Design the upper shell of a toy's remote, worked by one thumb. It carries the circuit board, which must stay in place when the battery is changed. Datum: the seam, under the button's centre, +x forward, in mm.

- Bottom shell's outline: lobes of radius 12.4 at (3, ±8.6), tail of radius 6 at (-28, 0); between the lobes, a round of radius 14.8 at (0, 0) and a nose 7 wide, to x 16.6.
- Board: top face z 1.45, 1.2 thick, corners at (12, ±14), (-8, ±14) and (-14.3, ±10.8). Two 1.4 x 4 screws from below at (8, ±11).
- Key on the board at (0, 0): top z 2.95, travel 0.25, force 2.6 N.
- Bottom's pegs: 1.4 across, to z 3.25, at (-12.2, ±9.2).
- Bottom's screws: 1.7, entering from z 0.9 to 3.7 at (-20, 0) and (3, ±16.7).
- LED on the x axis: body 3, flange 3.8 at x 13.2 to 14.2.
- Lanyard hole at (-29.6, 0).
- Few parts; 200,000 a year.

To save a separate button and spring, I cut the button out of the shell itself. A 1 mm slot leaves a 15 mm disc on a neck 3.4 mm wide. A stud under the disc stops 0.3 mm above the key, so the key is not held down at rest.

Pressing it home moves the stud's front edge by 0.55 mm. That edge is 10.05 mm from the middle of the neck, about which the disc turns, so the turn is 0.055 rad, about 3.1 degrees. Over a neck some 3.5 mm long and 1.2 mm thick, the mean strain is 1.2 x 0.055 / (2 x 3.5) = 0.9%, and somewhat more at the root; its life is to be tested. The neck adds an estimated 1 to 2 N to the key's force. Shallow ripples decorate the top, but stop either side of the neck so that they do not score it.

Two posts take the board's screws, and two more receive the pegs. Three bosses with 1.4 mm pilots take the closing screws.

Injection moulding in ABS forms the slot, posts and half of the LED's seat together.

CAD program (CadQuery, mm):

```python
"""Remote top."""

import math
import cadquery as cq

DRAFT = 1
LEG_D = 0.5
LED_D = 3
LED_FLANGE_D = 3.8
LED_FLANGE_T = 1
LED_H = 5.2
BOARD_SCREW = (1.4, 4, 2.7, 1.15)
REMOTE_SCREW = (1.7, 7, 3.2, 1.4)
THREAD_L = 2.8
PILOT, TIP_ROOM = 0.8, 0.6
REMOTE_WALL = 1.2
LOBE, LOBE_R, TAIL_X, TAIL_R, NOTCH_R = (3, 8.6), 12.4, -28, 6, 3
SHELL_H, SHELL_EDGE, DRUM_R, DRUM_H, DRUM_EDGE = 5, 3.2, 14.8, 5.6, 0.5
NOSE_D, NOSE_X, REMOTE_LED_X = 7, 16.6, 13.2
LANYARD_X, LANYARD_W, LANYARD_L = -29.6, 5.2, 2.7
BUTTON_R, NECK_W, NECK_X = 7.5, 3.4, -10.8
BUTTON_SLOT = 1.0
RIPPLES, RIPPLE_W, RIPPLE_DEPTH, RIPPLE_GAP = (10.2, 11.4, 12.6), 0.5, 0.15, 9
REMOTE_PEGS, BOARD_SCREWS = ((-12.2, 9.2), (-12.2, -9.2)), ((8, 11), (8, -11))
REMOTE_HOLE_D = 1.6
REMOTE_POST_D = 3.4
REMOTE_SCREWS, REMOTE_BOSS_D = ((-20, 0), (LOBE[0], 16.7), (LOBE[0], -16.7)), 3.8
REMOTE_BOARD_Z, REMOTE_BOARD_T = LEG_D / 2, 1.2
REMOTE_SCREW_Z = -3.3
REMOTE_BOSS_Z = REMOTE_SCREW_Z + REMOTE_SCREW[1] - THREAD_L
KEY_STEM_H = 1.5
KEY_Z = REMOTE_BOARD_Z + REMOTE_BOARD_T
KEY_GAP, STUD_D, STUD_ROOT_D, STUD_ROOT_H = 0.3, 2, 10, 0.6


def lean(height, angle=DRAFT):
    return height * math.tan(math.radians(angle))


def pilot(screw):
    return round(PILOT * screw[0], 1)


def cones(points, z, bottom_r, top_r, height):
    """Upright cones that stand at height z."""
    cone = cq.Solid.makeCone(bottom_r, top_r, height)
    return (
        cq.Workplane("XY", origin=(0, 0, z))
        .pushPoints(points)
        .eachpoint(lambda loc: cone.moved(loc), True)
    )


def cylinders(points, z, r, height):
    """Upright cylinders that stand at height z."""
    return cq.Workplane("XY", origin=(0, 0, z)).pushPoints(points).circle(r).extrude(height)


def heart(inset):
    """Two lobes that taper to a round tail."""
    run_x, run_y = LOBE[0] - TAIL_X, LOBE[1]
    angle = math.atan2(run_y, run_x) + math.acos((TAIL_R - LOBE_R) / math.hypot(run_x, run_y))

    def touch(x, y, r, side):
        return (x + (r - inset) * math.cos(angle), side * (y + (r - inset) * math.sin(angle)))

    tail = (TAIL_X - TAIL_R + inset, 0)
    lobe_top = LOBE[1] + LOBE_R - inset
    # the notch is rounded by an arc that touches both lobes
    notch_run = math.sqrt((LOBE_R + NOTCH_R) ** 2 - LOBE[1] ** 2)
    share = (LOBE_R - inset) / (LOBE_R + NOTCH_R)
    notch_x, notch_y = LOBE[0] + share * notch_run, LOBE[1] * (1 - share)
    notch = (LOBE[0] + notch_run - NOTCH_R - inset, 0)
    return (
        cq.Workplane("XY")
        .moveTo(*touch(TAIL_X, 0, TAIL_R, 1))
        .threePointArc(tail, touch(TAIL_X, 0, TAIL_R, -1))
        .lineTo(*touch(*LOBE, LOBE_R, -1))
        .threePointArc((LOBE[0], -lobe_top), (notch_x, -notch_y))
        .threePointArc(notch, (notch_x, notch_y))
        .threePointArc((LOBE[0], lobe_top), touch(*LOBE, LOBE_R, 1))
        .close()
    )


def remote_half(inset):
    """Half of the remote's body, above the seam, or what lies that far inside it."""
    drum = (
        cones([(0, 0)], 0, DRUM_R - inset, DRUM_R - inset - lean(DRUM_H, 2), DRUM_H - inset)
        .faces(">Z").edges().fillet(DRUM_EDGE)
    )
    half = heart(inset).extrude(SHELL_H - inset).faces(">Z").edges().fillet(SHELL_EDGE - inset)
    return half.union(drum)


def remote_room():
    """The hollow of a shell; it ends short of the lanyard's eye."""
    end = (
        cq.Workplane("XY")
        .box(10, 20, 2 * DRUM_H)
        .translate((-5, 0, 0))
        .rotate((0, 0, 0), (0, 1, 0), 2)
        .translate((LANYARD_X + LANYARD_L / 2 + REMOTE_WALL, 0, 0))
    )
    return remote_half(REMOTE_WALL).cut(end)


def led_seat():
    """Bore for a T-1 LED in the nose, with a shoulder for its flange."""
    shoulder = cq.Plane(
        origin=(REMOTE_LED_X + LED_FLANGE_T + 0.1, 0, 0), xDir=(0, 0, -1), normal=(1, 0, 0)
    )
    bore = cq.Workplane(shoulder).circle(LED_D / 2 + 0.05).extrude(LED_H)
    flange = cq.Workplane(shoulder).circle(LED_FLANGE_D / 2 + 0.1).extrude(-3)
    return bore.union(flange)


def remote_shell():
    """What both shells share: the wall, the nose for the LED and the eye for a lanyard."""
    nose = (
        cq.Workplane("XY")
        .moveTo(LOBE_R - 2, 0)
        .lineTo(NOSE_X, 0)
        .lineTo(NOSE_X, NOSE_D / 2 - 1.4)
        .tangentArcPoint((-1.4, 1.4))
        .lineTo(LOBE_R - 2, NOSE_D / 2)
        .close()
        .revolve(180, (0, 0, 0), (1, 0, 0))
    )
    eye = (
        cq.Workplane("XY", origin=(LANYARD_X, 0, 0))
        .ellipse(LANYARD_L / 2, LANYARD_W / 2)
        .workplane(offset=SHELL_H + 0.1)
        .ellipse(LANYARD_L / 2 + 0.1, LANYARD_W / 2 + 0.1)
        .loft(combine=False)
    )
    return nose.union(remote_half(0)).cut(remote_room()).cut(led_seat()).cut(eye)


def button_slot():
    end_y = (NECK_W + BUTTON_SLOT) / 2
    return (
        cq.Sketch()
        .circle(BUTTON_R + BUTTON_SLOT)
        .push([(NECK_X / 2, 0)])
        .rect(-NECK_X, NECK_W + 2 * BUTTON_SLOT)
        .reset()
        .circle(BUTTON_R, mode="s")
        .push([(NECK_X / 2, 0)])
        .rect(-NECK_X, NECK_W, mode="s")
        .reset()
        .push([(NECK_X, -end_y), (NECK_X, end_y)])
        .circle(BUTTON_SLOT / 2)
        .reset()
        .clean()
    )


def ripples():
    rings = cq.Sketch()
    for r in reversed(RIPPLES):
        rings = rings.circle(r + RIPPLE_W / 2).circle(r - RIPPLE_W / 2, mode="s")
    return rings.push([(-DRUM_R / 2, 0)]).rect(DRUM_R, RIPPLE_GAP, mode="s").reset()


def make_remote_top():
    ceiling, stud_z = SHELL_H - REMOTE_WALL, KEY_Z + KEY_STEM_H + KEY_GAP
    drum_ceiling = DRUM_H - REMOTE_WALL
    drum_top = cq.Workplane("XY", origin=(0, 0, DRUM_H))
    top = remote_shell()
    # the button, on its neck, with a stud that presses the key
    top = top.cut(drum_top.placeSketch(button_slot()).extrude(-REMOTE_WALL))
    top = top.union(
        cones([(0, 0)], drum_ceiling - STUD_ROOT_H, STUD_D, STUD_ROOT_D / 2, STUD_ROOT_H)
    )
    top = top.union(cylinders([(0, 0)], stud_z, STUD_D / 2, drum_ceiling - stud_z))
    top = top.cut(drum_top.placeSketch(ripples()).extrude(-RIPPLE_DEPTH))
    # the board is screwed to two posts, and stays here when the cell is changed; two more take the bottom's pegs
    top = top.union(
        cones(
            BOARD_SCREWS + REMOTE_PEGS,
            KEY_Z,
            REMOTE_POST_D / 2,
            REMOTE_POST_D / 2 + 0.1,
            drum_ceiling + 0.1 - KEY_Z,
        )
    )
    top = top.cut(
        cylinders(BOARD_SCREWS, KEY_Z, pilot(BOARD_SCREW) / 2, BOARD_SCREW[1] - REMOTE_BOARD_T + TIP_ROOM)
    )
    top = top.cut(cylinders(REMOTE_PEGS, KEY_Z, REMOTE_HOLE_D / 2, ceiling - KEY_Z))
    # bosses for the bottom's screws
    top = top.union(
        cones(
            REMOTE_SCREWS,
            REMOTE_BOSS_Z,
            REMOTE_BOSS_D / 2,
            REMOTE_BOSS_D / 2 + 0.1,
            ceiling + 0.1 - REMOTE_BOSS_Z,
        )
    )
    return top.cut(
        cylinders(REMOTE_SCREWS, REMOTE_BOSS_Z, pilot(REMOTE_SCREW) / 2, THREAD_L + TIP_ROOM)
    )


result = make_remote_top()
```
